Twenty staining baths stand side by side in a stainless basin, and a robot arm expects each one in its place. This rail locates their front ends. A comb at the rear does the same for the other ends.

Heights are from the basin's floor, lengths from the inner face of its left end. The basin is 1002 mm long inside. The first bath is centred at 26 mm, and the rest follow at 50 mm pitch. The baths' front ends need a stop line 19.5 mm behind the basin's front wall, which is 64 mm high.

Each bath has a pair of upright ribs in front, about 7.1 mm wide over both, reaching 2 mm past the stop line. They start 46 mm above the floor. The pair at the rear is about 11 mm wide, and a bath must not go in back to front.

Baths are lowered in by hand and stand on the floor. A full one weighs 5 N, so the rail only takes nudges. Water, ethanol and xylene get on it, and the basin is wiped clean. One per machine, 300 a year.

The rail must place twenty baths and stand in solvents and water. It is an angle of 1.5 mm stainless 316, laser cut, folded once and welded into the basin. The slots are cut in the flat sheet, so their pitch does not depend on the fold.

The top flange bridges the 19.5 mm to the front wall at 61 mm above the floor. The leg hangs down 49 mm and ends 12 mm above the floor, so water behind it can run back and a cloth can reach under.

Each slot is 8 mm wide, which takes the 7.1 mm front ribs but refuses the 11 mm rear ones. A reversed bath cannot drop home. Towards the top the slot flares by 3.5 mm a side to 15 mm and runs on through the bend, so a bath lowered slightly off line guides itself in.

The slots end 33 mm above the floor, 13 mm below the ribs. The bath therefore rests on the floor and never hangs in its slot.

CAD program (CadQuery, mm):

```python
"""Front rail, where it stands in the machine: x to the front, y to the right along the row, z up.

The basin's floor is at z = 54, the inner face of its left end at y = 30 and that of its front wall at x = 341.
"""

import cadquery as cq

T = 1.5
CORNER = 2 * T + 0.5  # the slots' flare ends this far below the rail's top, 0.5 below the bend
BASIN_X1 = 341
BASIN_Y0 = 30
BASIN_Y1 = 1032
FLOOR = 54
STATIONS, PITCH, FIRST = 20, 50, 56
STATION_Y = [FIRST + PITCH * k for k in range(STATIONS)]
ROW_X, BAY_L, RAIL_TOP, SLOT_W, SLOT_DEEP = 255, 133, 115, 8, 28
FLARE = 3.5
FLARE_H = 7


def both_sides(half):
    """Corners (u, ...) with their mirror images at -u."""
    return [(-u, *rest) for u, *rest in half[::-1]] + half


def station_slots(face, wide, bottom):
    """A slot at each station, flared to lead a bath's ribs in."""
    throat = RAIL_TOP - CORNER - FLARE_H
    slot = (
        cq.Workplane("YZ", origin=(-5, 0, 0))
        .polyline(both_sides([(wide / 2, bottom), (wide / 2, throat), (wide / 2 + FLARE, throat + FLARE_H), (wide / 2 + FLARE, RAIL_TOP)]))
        .close()
        .extrude(10)
        .val()
    )
    return (
        cq.Workplane("XY")
        .pushPoints([(face, y) for y in STATION_Y])
        .eachpoint(lambda loc: slot.moved(loc))
    )


face = ROW_X + BAY_L / 2
rail = (
    cq.Workplane("XZ", origin=(0, BASIN_Y0, 0))
    .moveTo(BASIN_X1, RAIL_TOP)
    .lineTo(face + 2 * T, RAIL_TOP)
    .tangentArcPoint((face, RAIL_TOP - 2 * T), relative=False)
    .lineTo(face, FLOOR + 12)
    .lineTo(face + T, FLOOR + 12)
    .lineTo(face + T, RAIL_TOP - 2 * T)
    .tangentArcPoint((face + 2 * T, RAIL_TOP - T), relative=False)
    .lineTo(BASIN_X1, RAIL_TOP - T)
    .close()
    .extrude(BASIN_Y0 - BASIN_Y1)
)

result = rail.cut(station_slots(face, SLOT_W, RAIL_TOP - SLOT_DEEP))
```
